A radiator and a charge-air cooler stand side by side in a generator set, held by an upright at each outer side; one design must serve left and right, 800 a year. Measured from the middle of the cores' height and depth, and outward from the cooler's side face, that face has M8 threads 30 mm to front and rear at heights of ±495 mm; a base plate lies 672 mm below; a fan shroud lies on a plane 65 mm in front and a bulkhead on one 65 mm behind, each held by M6 bolts 27 mm out at heights of -380, 0 and 380 mm; and a brace is bolted on behind with M8, 28 mm out and 60 mm up. The pack, about 140 kg when complete, is lowered into the set by the tops of both uprights, and later takes jolts of 1 g lengthwise in warm, damp air.

One upright has to offer three faces: one to the cooler, one to the shroud and one to the bulkhead. A channel has all three, so I fold it from 6 mm S235, with a 130 mm web and 40 mm flanges. The flanges point outward, which leaves the cooler's bolts in reach. It is welded to the base plate and painted with it.

Strength is no issue. At 1 g each upper pair of cooler bolts pushes with 140 x 9.81 / 4 = 343 N, 435 mm above the brace: 149 N m, under 5 MPa in a channel this deep. The threads use the thickness: 6 mm gives M8 nearly five turns, with no nuts to hold.

Every thread goes through both flanges, so the part can be turned round for the other side. The web runs up into an ear 80 mm wide and 70 mm high, with a 30 mm hole for a sling.

The model, in CadQuery:

```python
"""Cooler post."""

import math
import cadquery as cq

CLEAR = {4: 4.5, 5: 5.5, 6: 6.6, 8: 9, 10: 11, 12: 13.5, 16: 17.5}
BOTH = (1, -1)
BEAM_TOP = 640
PAD_T = 20
MOUNT_H = 60
FOOT_DROP = 280
SHAFT_Z = BEAM_TOP + PAD_T + MOUNT_H + FOOT_DROP
FAN_Z = 340
COOLER_HALF = 445
COOLER_DEEP = 130
CORE_HALF = 440
HEADER_H = 110
COOLER_Z = SHAFT_Z + FAN_Z
PORT_Z = CORE_HALF + HEADER_H / 2
COOLER_FLANGE = 40
COOLER_POST_T = 6
SHROUD_BOLTS = [(s * (COOLER_HALF + 27), z) for s in BOTH for z in (-380, 0, 380)]
COOLER_STAY_TOP = (COOLER_HALF + 28, 60)

COOLER_BOLTS = [(y, s * PORT_Z) for y in (-30, 30) for s in BOTH]
SOLE_Z = BEAM_TOP + PAD_T - COOLER_Z


def make_cooler_post():
    half, top = COOLER_DEEP / 2, CORE_HALF + HEADER_H
    t, bottom = COOLER_POST_T, SOLE_Z + 8
    r = math.ceil(1.2 * t)  # inside bend radius

    # folded channel, open towards +X
    inside = (
        cq.Workplane("XY", origin=(t, 0, bottom))
        .box(COOLER_FLANGE, COOLER_DEEP - 2 * t, top - bottom, centered=(False, True, False))
        .edges("|Z and <X")
        .fillet(r)
    )
    post = (
        cq.Workplane("XY", origin=(0, 0, bottom))
        .box(COOLER_FLANGE, COOLER_DEEP, top - bottom, centered=(False, True, False))
        .edges("|Z and <X")
        .fillet(r + t)
        .cut(inside)
    )
    post = post.cut(cq.Workplane("YZ").pushPoints(COOLER_BOLTS).circle(CLEAR[8] / 2).extrude(t))

    lug = (
        cq.Workplane("YZ", origin=(0, 0, top + 35))
        .rect(80, 70)
        .extrude(t)
        .edges("|X and >Z")
        .fillet(30)
    )
    post = post.union(lug)
    post = post.cut(cq.Workplane("YZ", origin=(0, 0, top + 35)).circle(15).extrude(t))  # for a sling

    shroud_bolts = [(x - COOLER_HALF, z) for x, z in SHROUD_BOLTS if x > 0]
    post = post.cut(cq.Workplane("XZ").pushPoints(shroud_bolts).circle(3).extrude(half, both=True))
    stay_bolt = (COOLER_STAY_TOP[0] - COOLER_HALF, COOLER_STAY_TOP[1])
    return post.cut(cq.Workplane("XZ").pushPoints([stay_bolt]).circle(4).extrude(half, both=True))


result = make_cooler_post()
```
